A pool robot carries two steel bars in its floor so that it sinks. Each bar lies in an open pocket of the ABS tray, and this part closes the pocket for good.

- Pocket mouth: 121 × 31 mm, with sharp inner corners. Its wall is 1.8 mm thick at the top, 124.6 × 34.6 mm outside, and ends in a flat rim.
- The bar, 120 × 30 × 10 mm, lies 1.2 mm below that rim.
- The bar weighs 0.28 kg and hangs on this part when the robot is turned over for rinsing.
- Chlorinated water must not reach the steel for the product's life.
- The robot's dirt bin is above; nothing should catch leaves.
- 100,000 a year.

The pocket must stay shut and watertight for life, so I weld rather than screw. That asks for the tray's own plastic: ABS, injection moulded.

The cover is a plate 2 mm thick and 124.6 × 34.6 mm at its base, flush with the outside of the pocket. Its underside rests on the whole 1.8 mm rim, which is the weld face.

The weld is ultrasonic, and a flat weld face would melt in patches and could let water in to the steel. So the underside has an unbroken pointed ridge, 0.6 mm wide and 0.3 mm high, that runs all round 0.9 mm in from the edge, over the middle of the rim. The cover stands on this ridge until it melts to make the seal.

A shallow frame, 120.6 × 30.6 mm, drops into the mouth and centres the cover with 0.2 mm of play on each side while it is welded. It reaches down 1.0 mm, so 0.2 mm stays free above the bar and the bar can't hold the weld faces apart.

Inside that frame the plate is cored out, which keeps it 2 mm thick and free of sinks. The top is plain, with rounded corners, so leaves slide off.

The model, in CadQuery:

```python
"""Ballast cover."""

from math import radians, tan
import cadquery as cq

DRAFT = 1
BALLAST = (120, 30, 10)
COVER_LIP = 1.2


def lean(height, draft=DRAFT):
    return abs(height) * tan(radians(draft))


def block(length, width, z0, z1, r, draft=DRAFT):
    """A block with corners of radius r, length x width at z0, that narrows toward z1."""
    if draft < 0:
        more = lean(z1 - z0, -draft)
        return block(length + 2 * more, width + 2 * more, z1, z0, r + more, -draft)
    profile = cq.Sketch().rect(length, width).vertices().fillet(r)
    plane = cq.Plane(origin=(0, 0, z0), xDir=(1, 0, 0), normal=(0, 0, z1 - z0))
    return cq.Workplane(plane).placeSketch(profile).extrude(abs(z1 - z0), taper=draft)


length, width, _ = BALLAST
# the weld's energy director, 0.9 in from the edge; its slopes stop 0.02 apart, as the cut fails where they cross
ridge = block(length + 3.4, width + 3.4, 0, -0.3, 1.7, 44).cut(
    block(length + 2.2, width + 2.2, 0, -0.3, 1.1, -44)
)
cover = (
    block(length + 4.6, width + 4.6, 0, 2, 2.3)
    .union(block(length + 0.6, width + 0.6, 0, 0.2 - COVER_LIP, 1))
    .cut(block(length - 2.6, width - 2.6, -COVER_LIP, 0, 0.5))
    .union(ridge)
)

result = cover
```
